- An arm that stands out level from a robot stand's column and carries air valves and similar units, which customers move or add.
- Datum: the outer face of a 15 mm steel end plate on the column. Two M8 × 30 countersunk screws come through it, side by side, 45 mm apart.
- Units sit on the top and front faces, from 8 to 360 mm out. They are held by M4 nuts for a 10 mm T-slot, pushed in from the free end.
- Load: 1 kg of units, and a person leaning on the free end with 100 N.
- Room: 450 mm outward.
- 2,000 a year, indoors.

Units that move call for continuous slots, and the nuts given are for slot 10. Standard 45 × 90 mm strut profile in 6063-T6 has them on every side, so the part is a sawn length with threads at one end.

It lies with its 90 mm side level, which puts its two core holes 45 mm apart, in line with the plate's screws. They are tapped M8, 20 mm deep, for screws that enter about 15 mm. The length of 395 mm leaves 35 mm past the last valve.

Leaning with 100 N at the end gives 39.5 N m at the plate. The 1 kg of units, about 200 mm out, adds 2 N m and the rail's own 2.3 kg adds 4.4 N m: 45.9 N m in all. The rail pries on its lower edge, 22.5 mm under the screws: 45,900 / 22.5 / 2 = 1,020 N a screw, which M8 in aluminium takes easily. The free end stays plain so that nuts can slide in.

CAD program (FreeCAD, mm):

```python
"""Rail, drawn standing on its tapped end: z = 0 lies on the end plate and z runs outward; as mounted, x is level and y points up."""

import FreeCAD as App
import Part
from FreeCAD import Vector

RAIL = 45
RAIL_LENGTH = 395
SLOT_10 = (10, 4.5, 20, 12.5, 6.8)


def around(radius, angles):
    """Places on a circle."""
    return [
        App.Placement(Vector(0, 0, 0), App.Rotation(Vector(0, 0, 1), a))
        * App.Placement(Vector(radius, 0, 0), App.Rotation())
        for a in angles
    ]


def rounded_bar(width, height, radius, length):
    """A bar along z with rounded corners, centred on the z axis."""
    bar = Part.makeBox(width, height, length, Vector(-width / 2, -height / 2, 0))
    corners = [e for e in bar.Edges if e.BoundBox.ZLength > length / 2]
    return bar.makeFillet(radius, corners)


def strut_section(cell, cells, slot, length):
    """A strut profile of one or two square cells along x, with a T-slot in each free side."""
    opening, lip, wide, deep, core = slot
    half = [(1, opening / 2), (-lip, opening / 2), (-lip, wide / 2), (-lip - 0.3 * (deep - lip), wide / 2), (-deep, opening / 2)]
    points = [Vector(u, v, 0) for u, v in half + [(u, -v) for u, v in half[::-1]]]
    groove = Part.Face(Part.makePolygon(points + points[:1])).extrude(Vector(0, 0, length))

    cuts = []
    for k in range(cells):
        x = (k - (cells - 1) / 2) * cell
        sides = [90, 270] + [180] * (k == 0) + [0] * (k == cells - 1)
        centre = App.Placement(Vector(x, 0, 0), App.Rotation())
        for at in around(cell / 2, sides):
            cuts.append(groove.transformed((centre * at).toMatrix()))
        cuts.append(Part.makeCylinder(core / 2, length, Vector(x, 0, 0)))
    if cells == 2:
        cuts.append(rounded_bar(cell - wide - 5, cell - 6, 2, length))
    return rounded_bar(cell * cells, cell, cell / 15, length).cut(cuts)


RAIL_CORES = [Vector(x, 0, 0) for x in (-RAIL / 2, RAIL / 2)]
RAIL_THREAD = 20


def make_rail():
    rail = strut_section(RAIL, 2, SLOT_10, RAIL_LENGTH)
    return rail.cut([Part.makeCylinder(8 / 2, RAIL_THREAD, p) for p in RAIL_CORES])


result = make_rail()
Part.show(result)
```
